- Closes the filling hole of a small water tank under a robot vacuum's dust bin. The owner opens it by hand at each refill, and it must not get lost.
- Datum: hole axis, at the floor of the recess round it; mm.
- Hole: 10 across, through a wall 1.8 thick.
- Recess: 3 deep, y ±10, x −30 to 34. The bin slides over it, so nothing may stand above z 3, nor above z 2.4 within x ±4, where the mark of the bin's gate passes.
- A finger hollow, 4 deeper, lies at x 10.5 to 33.
- A peg 3.6 across stands at x −24, up to z 2.7.
- Tight when the full tank is carried on edge: about 0.08 m of water above the hole.
- Tap water; 100,000 a year.

The pressure is slight: 0.8 kPa on a 10 mm hole pushes with 0.06 N. Sealing and feel matter more than strength, so I choose silicone, which stays soft and takes no harm from water.

The spigot is 10.6 across, 0.3 mm oversize per side. That band is 3 mm long and the wall only 1.8 mm, so the part below the wall springs out again and holds the plug. Below it the spigot tapers to 9 mm to find the hole. It is hollow, so it gives way under a thumb.

A flange 16 across lies on the recess floor. Flange and tab end at z 2.4, 0.6 mm below the limit under the bin and level with the lowest that its gate mark may reach. The tab reaches x 20, over the finger hollow, so a fingertip gets under it. On the other side, a strap 1 mm thick ends in a ring with a 3 mm hole, stretched over the peg. Plug, tab and strap come out of one mould.

Friction alone wouldn't keep the tether on, as the peg is plain and narrows upward. Even for a ring as high as the flange, in silicone of 50 Shore A, the 20% stretch presses with about 0.2 MPa on 27 mm², which holds some 3 N, and less when wet. A hand pulls harder than that. So ring and strap end at z 1.2, and once the ring is on, the 1.5 mm of peg left above it is melted into a head 5 mm across. That makes the head about 0.75 mm thick, so it ends near z 2, clear of the bin; silicone bears the heat. To come off, the ring's hole must now stretch to 5 mm, by 67%. Spreading it so far takes some 10 N, and at such a pull the strap, 4 mm² in section, is drawn to about twice its length, so the hand feels the tether before it gives.

CAD program (OpenSCAD, mm):

```openscad
// Tank plug. With a tab to pull, and a tether.

$fn = 96;

PLUG_D = 10;
PLUG_SEAT = 3;
TETHER_X = -24;
TETHER_TOP = 1.2;  // the peg's end above it is melted into a head, 5 across, that keeps the ring on
TAB_X = 20;

r = PLUG_D / 2;
top = PLUG_SEAT - 0.6;
eps = 0.01;

module rounded(x0, x1, y0, y1, r) {
    offset(r = r) offset(delta = -r)
        translate([x0, y0]) square([x1 - x0, y1 - y0]);
}

module plug() {
    rotate_extrude()
        polygon([
            [0, top], [0, 0.6], [r - 1.6, 0.6], [r - 1.5, -4.5], [r - 0.5, -4.5],
            [r + 0.3, -3], [r + 0.3, 0], [8, 0], [8, top]
        ]);
}

module tab() {
    translate([0, 0, top - 1.6])
        linear_extrude(1.6) rounded(4, TAB_X, -6, 6, 3);
}

module tether() {
    translate([TETHER_X, -2, TETHER_TOP - 1]) cube([-4 - TETHER_X, 4, 1]);
    translate([TETHER_X, 0, 0]) cylinder(d = 8, h = TETHER_TOP);
}

difference() {
    union() {
        plug();
        tab();
        tether();
    }
    translate([TETHER_X, 0, -eps]) cylinder(d = 3, h = TETHER_TOP + 2 * eps);
}
```
